- Purpose: hangs a tool-turning reducer under a robot's wrist, in line with the motor above, and keeps its grease in.
- Datum: the wrist's flat underside on the joint's axis; depths count downward.
- Wrist: bore 80 mm, 5 deep upward, with a 1.5 mm O-ring at its end to be squeezed to 1.2. Ten M4 threads on a 98 mm circle, the first straight forward.
- Reducer: case 66 mm, with an O-ring of its own at depth 29. Its flange is 80 mm across and 6 thick, and seats at depth 36. It has twelve M3 clearance holes on a 73 mm circle, the first 15° from forward.
- Below, a 110 mm disc turns with its top at depth 46.
- An index block, 18 wide, sits on the side 90° from forward, 42 from the axis, on two M3, 9 apart, at depth 30.5.
- Loads: 300 N down, 44 N·m twist.
- Oil mist and dust, IP54. 400 a year.

The reducer must run true to the motor, so its bore and the pilot have to share one axis. A turned part gives that: both are cut in one chucking from a sawn slug of 6061-T6. The loads are small for this section, and aluminium keeps weight off the end of the arm.

The pilot is 79.96 mm and 3.8 long. In the 5 mm bore that leaves the 1.2 mm which squeezes the O-ring. The 66 mm bore is smooth where the reducer's own ring seals.

The flange is 108 mm across and 11 thick. The body below it is 86 mm, which leaves 2.5 mm beside the M4 heads. It ends at depth 42, level with the reducer's flange and 4 mm above the turning disc. A counterbore of 80.5 mm shrouds that flange.

A flat milled 1 mm into the side seats the index block. The outside is painted.

The model, in FreeCAD:

```python
"""Reducer housing. z runs down from the motor's seat, 17 mm above the wrist's underside, so z is the depth plus 17; x points forward."""

import math
import FreeCAD as App
import Part
from FreeCAD import Vector

LEAD_IN = 0.5
FIT = 0.04
PITCH = {3: 0.5, 4: 0.7, 5: 0.8, 6: 1, 8: 1.25, 10: 1.5, 12: 1.75, 14: 2}
CLEARANCE = {3: 3.4, 4: 4.5, 5: 5.5, 6: 6.6, 8: 9, 10: 11, 12: 13.5, 14: 15.5}
CUP_UNDER = -17
HOUSING, HOUSING_FLANGE, HOUSING_FLANGE_THICK, HOUSING_END, HOUSING_SCREWS, HOUSING_PILOT = 86, 108, 11, 59, 98, 80
PILOT_DEEP = 5
J4_CORD_SEAT = 1.2
WAVE_CASE = 66
WAVE_FLANGE = 80
WAVE_FLANGE_THICK = 6
WAVE_SCREWS = 73
ZERO_SCREWS = 9
HOUSING_FLAT = 42


def polar(radius, angle):
    return radius * math.cos(math.radians(angle)), radius * math.sin(math.radians(angle))


def circle_of(diameter, count, first=0):
    return [polar(diameter / 2, first + 360 * k / count) for k in range(count)]


def turned(profile):
    """A solid of revolution about z, from corners (radius, z)."""
    points = [Vector(r, 0, z) for r, z in profile]
    wire = Part.makePolygon(points + points[:1])
    return Part.Face(wire).revolve(Vector(0, 0, 0), Vector(0, 0, 1), 360)


def tapped(size, deep):
    """The room of a tapped hole that goes down from the origin, with its drilled tip."""
    r, depth = size / 2, deep + 3 * PITCH[size]
    core = r - PITCH[size] / 2
    return turned([(0, -depth - core * math.tan(math.radians(20))), (core, -depth),
                   (core, -deep), (r, -deep), (r, 0), (0, 0)])


def chamfered(radius, low, high, edge=LEAD_IN):
    return [(radius - edge, low), (radius, low + edge), (radius, high - edge), (radius - edge, high)]


HOUSING_TOP, WAVE_SEAT = -CUP_UNDER, HOUSING_END - WAVE_FLANGE_THICK
HOUSING_STEP, PILOT_END = HOUSING_TOP + HOUSING_FLANGE_THICK, HOUSING_TOP - PILOT_DEEP + J4_CORD_SEAT
ZERO_FACE = Vector(0, HOUSING_FLAT, (HOUSING_STEP + HOUSING_END) / 2 + 4)

outside = [*chamfered(HOUSING_PILOT / 2 - FIT / 2, PILOT_END, 0)[:2], (HOUSING_PILOT / 2 - FIT / 2, HOUSING_TOP),
           *chamfered(HOUSING_FLANGE / 2, HOUSING_TOP, HOUSING_STEP),
           (HOUSING / 2, HOUSING_STEP), *chamfered(HOUSING / 2, 0, HOUSING_END)[2:]]
inside = [(WAVE_CASE / 2, PILOT_END), (WAVE_CASE / 2, WAVE_SEAT - LEAD_IN), (WAVE_CASE / 2 + LEAD_IN, WAVE_SEAT),
          (WAVE_FLANGE / 2 + 0.25, WAVE_SEAT), (WAVE_FLANGE / 2 + 0.25, HOUSING_END)]
housing = turned(outside + inside[::-1])

# flange holes
cuts = [Part.makeCylinder(CLEARANCE[4] / 2, HOUSING_FLANGE_THICK, Vector(x, y, HOUSING_TOP))
        for x, y in circle_of(HOUSING_SCREWS, 10)]

# reducer screws
screw = tapped(3, 7)
cuts += [screw.translated(Vector(x, y, WAVE_SEAT)) for x, y in circle_of(WAVE_SCREWS, 12, 15)]

# zero flat
cuts.append(Part.makeBox(40, 2, 28, ZERO_FACE - Vector(20, 0, 14)))

# zero screws
screw = tapped(3, 5).rotated(Vector(0, 0, 0), Vector(1, 0, 0), -90)
cuts += [screw.translated(ZERO_FACE + Vector(x, 0, 0)) for x in (-ZERO_SCREWS / 2, ZERO_SCREWS / 2)]

result = housing.cut(cuts)
Part.show(result)
```
